Each drive wheel of our indoor robot needs a hub between the reducer and a rubber tread. The tread is cured directly on to it: 176 mm inside, 200 outside, 50 wide.

Measure from the reducer's output face, outward positive. The tread runs from −17 to +33. The output flange is 63 mm across, with a spigot of 32 × 6 mm, four M6 threads on a 50 mm circle and a hole for a 6 mm dowel on the same circle, midway between two threads. The dowel slides freely in the flange and stands out 6 mm; it must not be able to creep out. The reducer's nose, 72 mm across, ends at −11.5.

The wheel carries 310 N standing and passes 40 N m at peak. Screws must be reached from outside. 100 a year.

The tread overlaps the reducer's nose, so the hub is dished: a 176 mm rim, 50 mm wide, with its web set 17 mm in from the inner edge. The inside, 166 mm across, clears the nose easily. The web's middle also lies within 4 mm of the tread's, so the wheel load hardly bends it.

It is turned from 6061-T6 bar. Rim, outer dish and bore come from one chucking, which keeps the tread's seat true to the 32 mm bore. The inner side and the holes are milled.

The web is 9 mm thick. The dowel hole is blind and 6.5 mm deep, and its last 0.6 mm, left for the reamer's tip, is only 5.8 mm wide; the dowel's tapered end still goes in there. So the dowel is shut in with at most 0.5 mm of float and 2.5 mm of metal remains. If the screws slipped, the dowel would carry 40/0.025 = 1600 N, about 45 MPa on the hole's side.

Six 34 mm holes lighten the web. They start at a radius of 34 mm, outside the flange's 31.5, so the seat stays whole.

The model, in CadQuery:

```python
"""Wheel hub. z runs outward from the rim's inner edge; the reducer's output face lies at z = 17."""

import cadquery as cq

WHEEL_W = 50
HUB_D, DISH_D = 176, 166
HUB_LENGTH, WEB_T = 26, 9
WEB_HOLES, WEB_HOLE_D, WEB_HOLE_R = 6, 34, 51
SPIGOT_D = 32
WHEEL_PCD = 50
DOWEL = (6, 14)
DOWEL_IN = 8
DOWEL_HOLE = 6.03
DOWEL_FLOAT, DOWEL_CORE, REAMER_ROOM = 0.5, 5.8, 0.6  # the hub's blind hole shuts the dowel in
DOWEL_DEPTH = DOWEL[1] - DOWEL_IN + DOWEL_FLOAT


def turned(profile):
    """A solid of revolution about z through the points (radius, z)."""
    return cq.Workplane("XZ").polyline(profile).close().revolve(360, (0, 0, 0), (0, 1, 0))


LEAD_IN = 0.4
WHEEL_DOWEL = (WHEEL_PCD / 2, 0)

seat = HUB_LENGTH - WEB_T
hub = turned([(SPIGOT_D / 2 + LEAD_IN, seat), (DISH_D / 2, seat), (DISH_D / 2, 0), (HUB_D / 2, 0), (HUB_D / 2, WHEEL_W), (DISH_D / 2 + 0.5, WHEEL_W),
              (DISH_D / 2, WHEEL_W - 0.5), (DISH_D / 2, HUB_LENGTH), (SPIGOT_D / 2, HUB_LENGTH), (SPIGOT_D / 2, seat + LEAD_IN)])
hub = (
    hub.copyWorkplane(cq.Workplane("XY"))
    .polarArray(WEB_HOLE_R, 0, 360, WEB_HOLES)
    .circle(WEB_HOLE_D / 2)
    .cutBlind(HUB_LENGTH)
    .polarArray(WHEEL_PCD / 2, 45, 360, 4)
    .circle(3.3)
    .cutBlind(HUB_LENGTH)
)
hub = (
    hub.copyWorkplane(cq.Workplane(cq.Plane((0, 0, seat), (1, 0, 0), (0, 0, -1))))
    .pushPoints([WHEEL_DOWEL])
    .hole(DOWEL_CORE, DOWEL_DEPTH)
    .pushPoints([WHEEL_DOWEL])
    .cskHole(DOWEL_HOLE, DOWEL[0] + 2 * LEAD_IN, 90, DOWEL_DEPTH - REAMER_ROOM)
)

result = hub
```
